This part carries the outer end of a crank shaft in an ankle rehabilitation robot, through a 12 x 32 x 10 ball bearing that must float axially, and it also holds the encoder's adapter. Measure from the shaft's axis and from the outer face of the drive's mount: the bearing lies 20 to 30 mm outward, the base's top is 109 mm below the axis with two M6 threads 9.5 mm outward and 22 mm to either side, and two 5 mm dowels stand 6 mm out of the mount, 104 mm below the axis and 12 mm to either side. The adapter brings a 42 mm spigot, 1.3 mm long, and four M3 screws on a 49 mm circle at 45°. Near the shaft, the crank sweeps the gap to the mount down to 55 mm below the axis; the bearing load reaches about 1.6 kN in a dry room, and nine are needed a year.

The bearing must line up with one in the drive, so the bracket has to locate on the mount and not only on the base. I mill it from a 6061 block: a 12 mm plate, 58 mm wide with a round head, and a 10 mm high lug that reaches back 20 mm and butts on the mount, well below the crank.

One dowel sits in a reamed 5 mm hole. The other sits in a slot of 5.1 x 6 that points at the first, so it only limits rotation and the dowels' spacing may vary. The slot's play alone would let the bearing swing 0.2 mm to either side, so the lug's underside, flat on the base, keeps the bracket upright. Bearing seat, hole, slot and underside are sized in one set-up.

The 32 mm bore runs right through, which lets the bearing float. Twelve millimetres of plate hold its 10 mm width and the 1.5 mm recess for the adapter's spigot. A sideways 1.6 kN, 99 mm above the lug, bends the 12 x 58 section to 24 MPa. Two 6.6 mm holes in the lug take the M6 screws from above.

The part in FreeCAD (millimetres):

```python
"""Outer bracket. The origin lies on the shaft's axis in the plate's inner face, 20 mm outward of the mount's outer face; z points outward and y up."""

import math
import FreeCAD as App
import Part
from FreeCAD import Vector


def polar(radius, angle):
    return (radius * math.cos(math.radians(angle)), radius * math.sin(math.radians(angle)))


def circle(radius, count, start=0):
    return [polar(radius, start + 360 * k / count) for k in range(count)]


PITCH = {3: 0.5, 4: 0.7, 5: 0.8, 6: 1, 8: 1.25, 10: 1.5, 12: 1.75}
CLEAR = {3: 3.4, 4: 4.5, 5: 5.5, 6: 6.6, 8: 9, 10: 10.5}

DOWEL_PLAY = 0.1  # where a dowel only clocks a piece
EDGE = 0.5  # chamfer of edges and lead-ins
AXIS_H = 109  # crank axes above the base
MOUNT_AT = 205
BRACKET_AT = 237
BEARINGS = {  # bore, outside, width, inner ring
    "6001": (12, 28, 8, 16.7), "6902": (15, 28, 7, 18.8), "6000": (10, 26, 8, 15.1), "6203": (17, 40, 12, 24.4), "6201": (12, 32, 10, 18.4)}
BRACKET_BORE = BEARINGS["6201"][1]
UPRIGHT_W, UPRIGHT_T, LUG_T = 58, 12, 10
BRACKET_LUG = BRACKET_AT - MOUNT_AT - UPRIGHT_T
BRACKET_SCREW_X, BRACKET_SCREW_Z = 22, -10.5
BRACKET_DOWEL_SPOTS = [(x, LUG_T / 2 - AXIS_H) for x in (-12, 12)]
BRACKET_DOWEL_DEPTH = 7
DOWEL_SLOT_W, DOWEL_SLOT_L = 5 + DOWEL_PLAY, 6  # the bracket's second dowel only clocks it, in a slot that points at the first
ADAPTER_D = 42
ADAPTER_SPIGOT = 1.5
ADAPTER_SCREW_SPOTS = circle(24.5, 4, 45)
UP, DOWN, BACK = Vector(0, 0, 1), Vector(0, 0, -1), Vector(0, 1, 0)


def drill(part, mouths, way, d, depth, kind="drill"):
    """Blind holes that run from their mouths along way; kind is drill, ream or tap."""
    for mouth in mouths:
        part = part.cut(Part.makeCylinder(d / 2, depth, mouth, way))
        # a blind thread or reamed hole has room below it
        if kind == "tap":
            part = part.cut(Part.makeCylinder((d - PITCH[d]) / 2, depth + 2.5 * PITCH[d], mouth, way))
        elif kind == "ream":
            part = part.cut(Part.makeCylinder((d - 0.2) / 2, depth + 0.5, mouth, way))
    return part


def upright_outline():
    r = UPRIGHT_W / 2
    head = Part.Arc(Vector(r, 0, 0), Vector(0, r, 0), Vector(-r, 0, 0)).toShape()
    sides = Part.makePolygon([Vector(-r, 0, 0), Vector(-r, -AXIS_H, 0), Vector(r, -AXIS_H, 0), Vector(r, 0, 0)])
    return Part.Face(Part.Wire([head] + sides.Edges))


def upright(lug):
    """A round-headed plate about the crank's axis, with a lug on the base that reaches back to the mount."""
    plate = upright_outline().extrude(Vector(0, 0, UPRIGHT_T))
    foot = Part.makeBox(UPRIGHT_W, LUG_T, lug, Vector(-UPRIGHT_W / 2, -AXIS_H, -lug))
    return plate.fuse(foot).removeSplitter()


def dowel_slot():
    x, y = BRACKET_DOWEL_SPOTS[1]
    z = -BRACKET_LUG
    r = DOWEL_SLOT_W / 2
    half = DOWEL_SLOT_L / 2 - r
    a, b = Vector(x - half, y - r, z), Vector(x + half, y - r, z)
    c, d = Vector(x + half, y + r, z), Vector(x - half, y + r, z)
    return Part.Face(Part.Wire([
        Part.LineSegment(a, b).toShape(),
        Part.Arc(b, Vector(x + half + r, y, z), c).toShape(),
        Part.LineSegment(c, d).toShape(),
        Part.Arc(d, Vector(x - half - r, y, z), a).toShape(),
    ]))


bracket = upright(BRACKET_LUG)
bracket = bracket.cut(Part.makeCylinder(BRACKET_BORE / 2, UPRIGHT_T))  # H7, in which the 6201 floats
bracket = bracket.cut(Part.makeCylinder(ADAPTER_D / 2, ADAPTER_SPIGOT, Vector(0, 0, UPRIGHT_T), DOWN))
bracket = bracket.cut(Part.makeCone(BRACKET_BORE / 2 + EDGE, BRACKET_BORE / 2, EDGE))
bracket = bracket.cut(dowel_slot().extrude(Vector(0, 0, BRACKET_DOWEL_DEPTH)))

bracket = drill(bracket, [Vector(x, y, UPRIGHT_T) for x, y in ADAPTER_SCREW_SPOTS], DOWN, 3, 7.5, "tap")
# it lines its bore up with the mount's
bracket = drill(bracket, [Vector(*BRACKET_DOWEL_SPOTS[0], -BRACKET_LUG)], UP, 5, BRACKET_DOWEL_DEPTH, "ream")
bracket = drill(bracket, [Vector(x, -AXIS_H, BRACKET_SCREW_Z) for x in (-BRACKET_SCREW_X, BRACKET_SCREW_X)], BACK, CLEAR[6], LUG_T)

result = bracket.removeSplitter()
Part.show(result)
```
